- Job: guide the compression spring that lifts a robot's toes, and limit the ankle's swing both ways.
- Datum: a pin on the heel lever. A bought fork end sits on it, with its shoulder 16 mm from the pin and an M5 stud 7 mm long.
- The guide points at a crossbar on the shin, 13 mm thick, with a 7 mm hole. From pin to bar centre is 99.9 mm standing, 77.6 mm with the toes fully down and 109.8 mm fully up.
- Spring: 15.5 mm outside, 2.2 mm wire. It pushes against the bar's near face and must be 75 mm long when standing. Force 102 to 283 N.
- Rubber sleeves, 10 mm outside, 6 mm bore and 6 mm long, must meet the bar at both ends of the swing. The drive can push about 900 N into the lower one.
- Works at every step, with some dust. 8 a year.

All the lengths follow from the crossbar's travel. The spring's seat lies 99.9 - 6.5 - 75 = 18.4 mm from the pin. The lower sleeve rests on a step at 65.1 mm and meets the bar with the toes down. The upper sleeve ends at 122.3 mm, where a washer and an M3 screw hold it.

It is a plain turned part from 16 mm bar, 106.3 mm long and held by the tailstock, as it is slender. The collar is 15.5 mm across, so it carries the whole coil without standing out beyond it.

Inside the spring the rod is 10 mm in a bore of 11.1 mm, which keeps the long coil from buckling. Beyond the step it is 6 mm, which runs freely in the bar's 7 mm hole and fits the sleeves.

The 900 N against the lower stop puts only 15 MPa on the 10 mm rod where the M5 thread hollows it. 7075 is chosen for the threads, M5 at the fork and M3 at the tip, and keeps the part light on a swinging leg.

The part in CadQuery (millimetres):

```python
"""Spring guide. Along z from its pin on the heel lever. It slides through the crossbar on the shin, which it meets with a sleeve at either end of the ankle's swing."""

import cadquery as cq
from math import acos, cos, degrees, hypot, radians, sin, tan

ROLL_HEIGHT = 561
HIP_DROP = 30
THIGH, SHIN = 255, 225
ANKLE_HEIGHT = 58
THIGH_LEAN = 7
ANKLE_SWING = 35
SHIN_LEAN = degrees(acos((ROLL_HEIGHT - HIP_DROP - ANKLE_HEIGHT - THIGH * cos(radians(THIGH_LEAN))) / SHIN))
PITCH = {2: 0.4, 2.5: 0.45, 3: 0.5, 4: 0.7, 5: 0.8, 6: 1}  # ISO metric coarse
LEAD = 0.4  # lead-in of seats, bores and shaft ends
END_PLUG = 7
SLEEVE_D = 10
SLEEVE_BORE = 6
SLEEVE_LENGTH = 6
FORK_SHOULDER = 16
GUIDE_THREAD = 5
RETURN_SPRING = dict(wire=2.2, outer=15.5, coils=18, free=103, fitted=75)  # shot-peened; pushes the heel lever down: 5.6 N/mm, 158 N as fitted
STOP_BAR_Z = 92 - SHIN
STOP_BAR_FLAT = 13
GUIDE_Y = 27
GUIDE_LEVER = (28, -2)


def tapped(size, depth):
    """A blind tapped hole; the core hole runs three pitches deeper."""
    core, core_depth = size - PITCH[size], depth + 3 * PITCH[size]
    return (
        cq.Workplane("XZ")
        .polyline([
            (0, 0),
            (size / 2, 0),
            (size / 2, -depth),
            (core / 2, -depth),
            (core / 2, -core_depth),
            (0, -core_depth - core / 2 / tan(radians(59))),
        ])
        .close()
        .revolve(360, (0, 0), (0, 1))
    )


def reach(lever, y, angle):
    """From a pin of the heel lever to the crossbar's hole at y, with the toes so many degrees down from square to the shin."""
    c, s = cos(radians(angle)), sin(radians(angle))
    pin_y, pin_z = lever[0] * c - lever[1] * s, lever[0] * s + lever[1] * c
    return hypot(y - pin_y, SHIN + STOP_BAR_Z - pin_z)


GUIDE_SEAT = round(reach(GUIDE_LEVER, GUIDE_Y, -SHIN_LEAN) - STOP_BAR_FLAT / 2 - RETURN_SPRING["fitted"], 1)
GUIDE_STEP, GUIDE_TOP = (round(reach(GUIDE_LEVER, GUIDE_Y, s * ANKLE_SWING) - s * (STOP_BAR_FLAT / 2 + SLEEVE_LENGTH), 1) for s in (1, -1))

guide = (
    cq.Workplane("XY", origin=(0, 0, FORK_SHOULDER))
    .circle(RETURN_SPRING["outer"] / 2)
    .extrude(GUIDE_SEAT - FORK_SHOULDER)
    .faces("<Z").edges().chamfer(LEAD)
    .faces(">Z").workplane()
    .circle(SLEEVE_D / 2)
    .extrude(GUIDE_STEP - GUIDE_SEAT)
    .faces(">Z").edges().chamfer(LEAD)
    .faces(">Z").workplane()
    .circle(SLEEVE_BORE / 2)
    .extrude(GUIDE_TOP - GUIDE_STEP)
    .faces(">Z").edges().chamfer(LEAD)
    .cut(tapped(GUIDE_THREAD, END_PLUG + 2).rotate((0, 0, 0), (1, 0, 0), 180).translate((0, 0, FORK_SHOULDER)))
    .cut(tapped(3, 8).translate((0, 0, GUIDE_TOP)))
)

result = guide
```
